A wheel-carrying rocker on a mobile robot swings 2.5° each way on a fixed pin. Two lugs hold the pin, one at each end; this is one of them.

- It stands on a 6 mm mild steel base plate. The pin's axis is 42 mm above the plate's top face and parallel to it.
- The pin is 19.96 mm in diameter and must not turn in the lug. It is put in from the side and must come out again for service.
- The facing sides of the two lugs are 68 mm apart; the rocker fills that gap.
- Load per lug: up to 1100 N upward from the pin, as the robot's frame hangs on it, and about 280 N fore and aft when the robot brakes. Both are the outer lug's, as the wheel stands 72 mm outside the middle of the pin.
- Access from above is free. Indoor use.
- 800 a year.

A flat plate on edge does this job, so the lug is laser-cut from 10 mm S235 and welded to the base. The bore is 20 mm. Each pair is reamed in line after welding, because weld shrinkage would otherwise tilt the two bores against each other.

The load is light. The set screw presses the pin down, so the 1100 N comes up against the screw first, and puts 77 MPa on the 14.2 mm² of an M5 thread. Should the screw slacken, the 180 mm² of bore that its hole leaves takes the load at 6 MPa. The thickness serves the pin's lock instead. An M5 set screw comes down through the top edge on to the pin, and in 10 mm plate its thread keeps 2.5 mm of metal on each side.

The top is a 20 mm radius round the bore. That leaves a 10 mm ring, which is also the set screw's thread length. The sides run straight down at 40 mm width and give a long weld in the direction of braking.

The part in CadQuery (millimetres):

```python
"""Pivot lug. The origin is on the bore's axis, in one face of the lug; y points up, and the foot stands on the base plate at y = -42."""

import cadquery as cq

BASE_Z, BASE_T = 32, 6
SILL_Z = BASE_Z + BASE_T
WHEEL_D = 160
AXLE_Z = WHEEL_D / 2
PIVOT_D = 20
LUG_T = 10
LUG_W = 40

foot = (
    cq.Workplane("XY")
    .box(LUG_W, AXLE_Z - SILL_Z, LUG_T, centered=(True, False, False))
    .translate((0, SILL_Z - AXLE_Z, 0))
)

lug = (
    cq.Workplane("XY")
    .circle(LUG_W / 2)
    .extrude(LUG_T)
    .union(foot)
    .faces(">Z")
    .workplane(origin=(0, 0, 0))
    .hole(PIVOT_D)
)

# a set screw keeps the pin from turning
set_screw = cq.Workplane("XZ").center(0, LUG_T / 2).circle(5 / 2).extrude(-LUG_W)
lug = lug.cut(set_screw)

result = lug
```
